A copper stem of 26 mm diameter, with two opposed grooves 5 mm wide and 2.5 mm deep, slides in and out of a vacuum switch and must be kept straight and untwisted, even if a fitter puts 40 Nm on it. From the end plate's outer face as datum, the plate has a 32 mm bore, chamfered 0.5 mm at that face, a bellows of 35 mm bore lies beyond it, and a shoulder on the stem, 47.5 mm inward when closed, must be stopped after 12 mm. The plate offers a cross slot in line with the stem's grooves, 4 mm wide, 2 mm deep and 62.4 mm long, and three M3 holes on a 57 mm circle, one square to the slot; air must pass in and out of the bellows, and 5,000 guides are needed a year.

Bearing, keys, air passages and flange can all come from one mould. Glass-filled PBT is stiff and slides on copper without grease.

The bush is 38 mm long: a 2.5 mm flange outside the plate and a sleeve reaching 35.5 mm inward, where it meets the shoulder after 12 mm. The sleeve starts at 32 mm and tapers by 0.6 degrees for the mould. The bore is broached parallel to 26.15 mm, so tilt stays near 0.15 / 38, or 0.23 degrees.

Two keys, 4.92 mm wide, run the full length. At 40 Nm each carries about 1,670 N, or some 32 MPa on the flat of its flank. Two lugs, 4 mm wide and 1.8 mm high, pass the torque into the plate's slot at about 39 MPa, so the screws only hold the bush in.

Four grooves, 3 mm wide and 0.8 mm deep, let the bellows breathe. The 66 mm flange has 3.4 mm holes for the screws.

CAD program (OpenSCAD, mm):

```openscad
// Guide bush. Z = 0 is the flange's outer face, and +Z points inward; the plate's outer face is at Z = 2.5.

$fn = 144;

EDGE = 0.5;  // broken edges
MOVING_D = 26;
GROOVE_W = 5;
GUIDE_D = 32;
GUIDE_H = 38;
GUIDE_FLANGE_D = 66;
GUIDE_FLANGE_T = 2.5;
DRAFT = 0.6;
GUIDE_PLAY = 0.15;  // bore and keys are broached parallel
KEY_PLAY = 0.08;
KEYS = 2;
KEY_H = 2.2;
VENTS = 4;
VENT_W = 3;
VENT_DEPTH = 0.8;
LUG_W = 4;  // a push fit between the flanks of the plate's cross slot
LUG_H = 1.8;
LUG_END = 31;
SCREWS = 3;
SCREW_CIRCLE = 57;
SCREW_HOLE = 3.4;
eps = 0.01;

module rounded_rectangle(size, r) {
    offset(r) offset(delta = -r) square(size, center = true);
}

// Round, with air grooves, and two opposed keys that keep twist off the bellows.
module guide_bore() {
    radius = (MOVING_D + GUIDE_PLAY) / 2;
    difference() {
        union() {
            circle(radius);
            for (i = [0 : VENTS - 1])
                rotate(45 + i * 360 / VENTS) translate([radius, 0])
                    rounded_rectangle([2 * VENT_DEPTH, VENT_W], EDGE);
        }
        for (i = [0 : KEYS - 1])
            rotate(i * 360 / KEYS) translate([radius, 0])
                rounded_rectangle([2 * KEY_H, GROOVE_W - KEY_PLAY], EDGE);
    }
}

// Flange and drafted barrel, with a fillet in the corner between them.
module body() {
    top_r = GUIDE_D / 2 - (GUIDE_H - GUIDE_FLANGE_T) * tan(DRAFT);
    fillet_x = GUIDE_D / 2 + EDGE * (1 - sin(DRAFT)) / cos(DRAFT);
    fillet_z = GUIDE_FLANGE_T + EDGE;
    steps = 16;
    rotate_extrude()
        polygon(concat(
            [[0, 0], [GUIDE_FLANGE_D / 2, 0], [GUIDE_FLANGE_D / 2, GUIDE_FLANGE_T]],
            [for (i = [0 : steps])
                let (a = 270 - i * (90 - DRAFT) / steps)
                [fillet_x + EDGE * cos(a), fillet_z + EDGE * sin(a)]],
            [[top_r, GUIDE_H], [0, GUIDE_H]]
        ));
}

// two lugs pass the keys' torque into the plate
module lugs() {
    translate([0, 0, GUIDE_FLANGE_T - eps])
        linear_extrude(LUG_H + eps)
            hull()
                for (side = [-1, 1])
                    translate([side * (LUG_END - LUG_W / 2), 0]) circle(d = LUG_W);
}

difference() {
    union() {
        body();
        lugs();
    }
    translate([0, 0, -eps])
        linear_extrude(GUIDE_H + 2 * eps) guide_bore();
    for (i = [0 : SCREWS - 1])
        rotate(90 + i * 360 / SCREWS) translate([SCREW_CIRCLE / 2, 0, -eps])
            cylinder(d = SCREW_HOLE, h = GUIDE_FLANGE_T + 2 * eps);
}
```
